We need the backbone for each side of a home dumbbell rack, 40,000 a year. Measure from the centre of its foot, along an axis that leans 20 degrees forward from the vertical.

- At 0 it stands on a flat, level foot plate.
- Around 335 mm, two cheeks 70.6 mm apart are welded to its sides, and a lug to its front. The cheeks end at 472 mm.
- At 700 mm an arm is welded to its front.
- At 1,055 mm it must carry the top pair of rails, on a line square to the axis. Their brackets are 30 mm wide, straddle 50 mm of height with 0.6 mm of play, and reach 35 mm in to M10 bolts that run parallel to the axis, 165 and 270 mm forward of it.

The worst load bends it with 450 N·m just above the cheeks, and it must take 1.5 times that. Our saws take straight stock only, and bends need 100 mm of straight beyond them.

The fork and the brackets fix a section 70 mm wide and 50 mm deep. I take S235 tube with a 2 mm wall and 12 mm corners. Its section modulus is about 6,700 mm³, so 450 N·m gives 67 MPa, or 100 MPa at 1.5 times, against 235.

The top arm could be a separate piece, but bending the tube over by 90 degrees saves a welded joint. The bend is mandrel formed at 150 mm radius, three times the depth in the plane of the bend. It ends 150 mm forward of the axis, exactly where the first 30 mm bracket begins. The arm then runs straight to 300 mm, which also gives the clamp more than its 100 mm.

The foot end is cut at 20 degrees to sit flat on its plate. That cut is sawn before bending, since the saw can't take a bent tube, and the bender then holds the short side of the cut toward the arm. The two 11 mm bolt holes through the arm are drilled in a jig after bending, so the bend's scatter doesn't move them.

The part in CadQuery (millimetres):

```python
"""Upright."""

from math import cos, radians, sin
import cadquery as cq

LEAN = 20  # of the upright; the tiers slope as much
TUBE_W, TUBE_H, TUBE_R = 70, 50, 12
WALL = 2  # of the tube
BEND_R = 150
TOP = 1055
TOP_REACH = 300
BOLT_HOLE = 11
RAIL_PITCH, RAIL_INSET = 105, 30  # a pair is 120 wide, and fits between dumbbell heads that are 125 or more apart
FLOOR_UP = cq.Vector(0, sin(radians(LEAN)), cos(radians(LEAN)))


def rail_reaches(reach):
    return reach - RAIL_INSET - RAIL_PITCH, reach - RAIL_INSET


def tube_section(inset):
    return (
        cq.Sketch()
        .rect(TUBE_W - 2 * inset, TUBE_H - 2 * inset)
        .vertices()
        .fillet(TUBE_R - inset)
    )


path = (
    cq.Workplane("YZ")
    .moveTo(0, -TUBE_H)
    .lineTo(0, TOP - BEND_R)
    .tangentArcPoint((-BEND_R, TOP), relative=False)
    .lineTo(-TOP_REACH, TOP)
    .wire()
)
foot = cq.Workplane("XY", origin=(0, 0, -TUBE_H))
outside = foot.placeSketch(tube_section(0)).sweep(path)
inside = foot.placeSketch(tube_section(WALL)).sweep(path)

below_floor = (
    cq.Workplane(cq.Plane((0, 0, 0), (1, 0, 0), FLOOR_UP))
    .rect(4 * TUBE_W, 4 * TUBE_H)
    .extrude(-2 * TUBE_H)
)
bolt_holes = (
    cq.Workplane("XY", origin=(0, 0, TOP))
    .pushPoints([(0, -reach) for reach in rail_reaches(TOP_REACH)])
    .circle(BOLT_HOLE / 2)
    .extrude(TUBE_H, both=True)
)

result = outside.cut(inside).cut(below_floor).cut(bolt_holes)
```
